Design the link between a robot's forearm fork and its tool drive. It bends ±125° in the fork. 400 a year.

Origin: where bend axis (y) and tool axis (x) cross.
- Fork faces at y = −43 and 36; fork root at x = −75.
- Near side: bearing 60 × 78 × 10, outer face at y = −41; behind it a 40 × 47 × 4 seal on a fixed Ø40 nose ending at y = −26.
- The bend gear's cup seats at y = −17.5: six M4 screws on Ø17, two Ø3 dowels on Ø18.5. An 11 mm bearing, 2.3 mm deep in the seat, lies in its centre.
- Far side: gear housing with Ø24 spigot, seat at y = 34, four M3 screws on Ø31.
- Front: tool drive, seat at x = 46, Ø56 spigot 17 mm long, four M4 screws at (±24.5, ±24.5). Behind the spigot, a Ø50 flange with its screw heads reaches in to x = 25, and a Ø26 cap to x = 20.5.
- Mitre gears of module 1 with 20 teeth, their backs 20 mm from the origin, mesh at the origin, in grease that must be renewable.
- Peak torque 23 N m.

Three crossing rooms in a rounded body call for a casting: A356, sand-cast in a core package, tempered to T6, then milled from four sides. The bores are cored, so little is cut away.

The body is 75 mm wide, from y = −41 to 34, which leaves 2 mm to each fork arm. A round drum of R44 holds the bend bearing and blends into a square nose for the tool drive's four screws. No point lies more than about 63 mm from the bend axis, so it swings clear of the fork's root.

A web 6 mm thick carries the gear cup. Six M4 screws at about 5 kN hold 6 × 5 × 0.15 × 8.5 = 38 N m by friction, against 23, and two dowels back them up.

The bend bearing's seat is 0.02 mm tight. Two Ø4 holes lead grease past the web to the mitre gears, from a threaded inlet at the cup to an outlet behind the gears.

CAD program (FreeCAD, mm):

```python
"""Wrist body."""

import math

import FreeCAD as App
import Part
from FreeCAD import Vector

STOCK = 2  # machining stock on castings
LEAD_IN = 0.5
TIGHT = 0.02
SNUG = 0.01
PITCH = {3: 0.5, 4: 0.7, 5: 0.8, 6: 1, 8: 1.25, 10: 1.5, 12: 1.75, 18: 1.5}  # M18 is fine
ORIGIN = (0, 0)


def polar(r, angle, centre=ORIGIN):
    return centre[0] + r * math.cos(math.radians(angle)), centre[1] + r * math.sin(math.radians(angle))


def ring(pcd, count, start=0, centre=ORIGIN):
    return [polar(pcd / 2, start + 360 * k / count, centre) for k in range(count)]


def grid(us, vs):
    return [(u, v) for u in us for v in vs]


def oblong(level, u0, v0, u1, v1, r):
    """A rectangle with round corners, across the X axis."""
    corners = [(u0 + r, v0 + r), (u1 - r, v0 + r), (u1 - r, v1 - r), (u0 + r, v1 - r)]
    edges = []
    for k, corner in enumerate(corners):
        come, go, after = 180 + 90 * k, 270 + 90 * k, corners[(k + 1) % 4]
        start, middle, end = [Vector(level, *polar(r, a, corner)) for a in (come, come + 45, go)]
        edges.append(Part.Arc(start, middle, end).toShape())
        edges.append(Part.LineSegment(end, Vector(level, *polar(r, go, after))).toShape())
    return Part.Wire(edges)


def around(centre, r):
    return (centre[0] - r, centre[1] - r), (centre[0] + r, centre[1] + r)


CUP_DEPTH = 18.5
CUP_BOSS_T = 3
CUP_BOSS_PCD = 17
CUP_BOSS_SCREWS = ring(CUP_BOSS_PCD, 6, 30)
CUP_DOWELS = ring(18.5, 2)
CUP_DOWEL_D = 3
B685 = (5, 11, 5)
B6812 = (60, 78, 10)
SEAL_BEND = (40, 47, 4)
PORT_D = 6
WRIST_NEAR, WRIST_FAR, WRIST_FRONT, WRIST_R, NOSE_R = -41, 34, 46, 44, 31
B_SEAT_Y = -36
B_WEB_Y = B_SEAT_Y + CUP_DEPTH
LOBE = 24.5
WRIST_SCREWS = grid(*[(-LOBE, LOBE)] * 2)
NOSE_LUG_TOP = 43
TWIST_SPIGOT = 56
MITRE_SPIGOT = 24
MITRE_SCREWS = ring(31, 4, 45)
B_SEAL_Y, TAIL_DROP = WRIST_NEAR + B6812[2] + 0.6, 0.3  # the tail bearing lies below the heads of the flexspline's screws
TAIL_SEAT = B685[2] - CUP_BOSS_T + TAIL_DROP
B_INLET_X = -38
B_INLET_Y = -21.5
OUTLET_X = -26
OUTLET_Y = 8
CUP_ROOM_D = 41
B_BYPASS = grid([17.5], (-5, 5))
B_BYPASS_D = 4
B_BYPASS_L = 9
UNIT = {"-X": Vector(-1, 0, 0), "+X": Vector(1, 0, 0), "-Y": Vector(0, -1, 0), "+Y": Vector(0, 1, 0)}


def spot(way, level, at):
    return Vector(level, at[0], at[1]) if way[1] == "X" else Vector(at[0], level, at[1])


def facing(way, level, at=ORIGIN):
    """The place on a face, with z along the way that the face looks."""
    return App.Placement(spot(way, level, at), App.Rotation(Vector(0, 0, 1), UNIT[way]))


def polygon(points, radii=None):
    """radii: {corner number: radius}"""
    radii = radii or {}
    corners = []
    for k, point in enumerate(points):
        if k not in radii:
            corners.append([point])
            continue
        r = radii[k]
        back = (points[k - 1] - point).normalize()
        ahead = (points[(k + 1) % len(points)] - point).normalize()
        half = back.getAngle(ahead) / 2
        inward = (back + ahead).normalize()
        corners.append([
            point + back * (r / math.tan(half)),
            point + inward * (r / math.sin(half) - r),
            point + ahead * (r / math.tan(half)),
        ])
    edges = []
    for corner, after in zip(corners, corners[1:] + corners[:1]):
        if len(corner) == 3:
            edges.append(Part.Arc(*corner).toShape())
        edges.append(Part.LineSegment(corner[-1], after[0]).toShape())
    return Part.Face(Part.Wire(edges))


def prism(wire, start, end):
    """Extrudes an outline along the X axis from one level to another."""
    return Part.Face(wire).extrude(Vector(end - start, 0, 0))


def spun(points, place, radii=None):
    """Revolves a half section of (radius, z) about the z of a place."""
    section = polygon([Vector(r, 0, z) for r, z in points], radii)
    solid = section.revolve(Vector(0, 0, 0), Vector(0, 0, 1), 360)
    solid.Placement = place
    return solid


def flat(way, level, low, high):
    corners = [low, (high[0], low[1]), high, (low[0], high[1]), low]
    face = Part.Face(Part.makePolygon([spot(way, level, p) for p in corners]))
    return face.extrude(UNIT[way] * (STOCK + 1))


def bore(way, at, d, top, floor, fit=False):
    r, deep = d / 2, abs(top - floor)
    mouth = [(r, -LEAD_IN), (r + LEAD_IN, 0), (r + LEAD_IN, 0.3)] if fit else [(r, 0.3)]
    return spun([(0, -deep), (r, -deep), *mouth, (0, 0.3)], facing(way, top, at))


def holes(kind, way, level, at, d, depth):
    """kind: drill, blind, tap, tap through, ream through"""
    r = d / 2
    if kind == "tap":
        core, deep = (d - PITCH[d]) / 2, depth + 2 * PITCH[d]
        end = [(r, -depth), (core, -depth), (core, -deep), (0, -deep - 0.6 * core)]
    elif kind == "blind":
        end = [(r, -depth), (0, -depth - 0.6 * r)]
    else:
        end = [(r, -depth - 1), (0, -depth - 1)]
    return [spun([(0, 0.3), (r, 0.3), *end], facing(way, level, p)) for p in at]


WRIST_CUTS = [
    # near face
    flat("-Y", WRIST_NEAR, *around(ORIGIN, WRIST_R + 3)),
    # bend bearing seat
    bore("-Y", ORIGIN, B6812[1] - TIGHT, WRIST_NEAR, WRIST_NEAR + B6812[2], True),
    # relief
    bore("-Y", ORIGIN, 73, WRIST_NEAR + B6812[2], B_SEAL_Y),
    # seal seat
    bore("-Y", ORIGIN, SEAL_BEND[1], B_SEAL_Y, B_SEAL_Y + SEAL_BEND[2], True),
    # room for the cup
    bore("-Y", ORIGIN, CUP_ROOM_D, B_SEAL_Y + SEAL_BEND[2], B_WEB_Y),
    # tail bearing seat
    bore("-Y", ORIGIN, B685[1] - SNUG, B_WEB_Y, B_WEB_Y + TAIL_SEAT, True),
    # bearing relief
    *holes("drill", "-Y", B_WEB_Y + TAIL_SEAT, [ORIGIN], 8.5, 4),
    # flexspline screws
    *holes("tap through", "-Y", B_WEB_Y, CUP_BOSS_SCREWS, 4, 6),
    # flexspline dowels
    *holes("ream through", "-Y", B_WEB_Y, CUP_DOWELS, CUP_DOWEL_D, 6),
    # grease bypass
    *holes("blind", "-Y", B_WEB_Y, B_BYPASS, B_BYPASS_D, B_BYPASS_L),
    # grease inlet
    *holes("tap through", "-X", B_INLET_X, [(B_INLET_Y, 0)], PORT_D, -B_INLET_X - CUP_ROOM_D / 2),
    # grease outlet
    *holes("tap through", "-X", OUTLET_X, [(OUTLET_Y, 0)], PORT_D, -OUTLET_X - MITRE_SPIGOT / 2),
    # far face
    flat("+Y", WRIST_FAR, *around(ORIGIN, NOSE_R)),
    # gear room
    bore("+Y", ORIGIN, MITRE_SPIGOT, WRIST_FAR, B_WEB_Y + 6, True),
    # mitre housing screws
    *holes("tap", "+Y", WRIST_FAR, MITRE_SCREWS, 3, 6.5),
    # front face
    flat("+X", WRIST_FRONT, (WRIST_NEAR - 3, -NOSE_R - 3), (WRIST_FAR + 3, WRIST_R + 1)),
    # twist register
    bore("+X", ORIGIN, TWIST_SPIGOT, WRIST_FRONT, 28.5, True),
    # room for the screws
    bore("+X", ORIGIN, 51, 28.5, 24.5),
    # room for the input cap
    bore("+X", ORIGIN, 27.5, 24.5, 20),
    # room for the gear
    bore("+X", ORIGIN, 22.5, 20, 2),
    # wrist screws
    *holes("tap", "+X", WRIST_FRONT, WRIST_SCREWS, 4, 8),
]


def wrist_body_skin():
    barrel = spun(
        [(0, WRIST_NEAR - STOCK), (WRIST_R, WRIST_NEAR - STOCK), (WRIST_R, -28), (NOSE_R - 4, -17), (NOSE_R - 6, WRIST_FAR + STOCK), (0, WRIST_FAR + STOCK)],
        facing("+Y", 0),
        {2: 4, 3: 6},
    )
    nose_outline = oblong(18, -NOSE_R - 1, -NOSE_R - 1, NOSE_R + 1, NOSE_R + 1, 8)
    nose = prism(nose_outline, 18, WRIST_FRONT + STOCK)
    neck = Part.makeLoft([oblong(2, -22, -20, 24, 20, 8), nose_outline], True, True)
    lug = prism(oblong(8, -NOSE_R - 0.5, 20, -12, NOSE_LUG_TOP, 3), 8, WRIST_FRONT + STOCK)
    inlet_start = -CUP_ROOM_D / 2 - 3
    inlet_length = inlet_start - B_INLET_X
    inlet = Part.makeCone(
        6.5,
        6.5 - inlet_length * math.tan(math.radians(2)),
        inlet_length,
        Vector(inlet_start, B_INLET_Y, 0),
        Vector(-1, 0, 0),
    )
    return barrel.multiFuse([nose, neck, lug, inlet]).removeSplitter()


body = wrist_body_skin().cut(WRIST_CUTS)

result = body.removeSplitter()
Part.show(result)
```
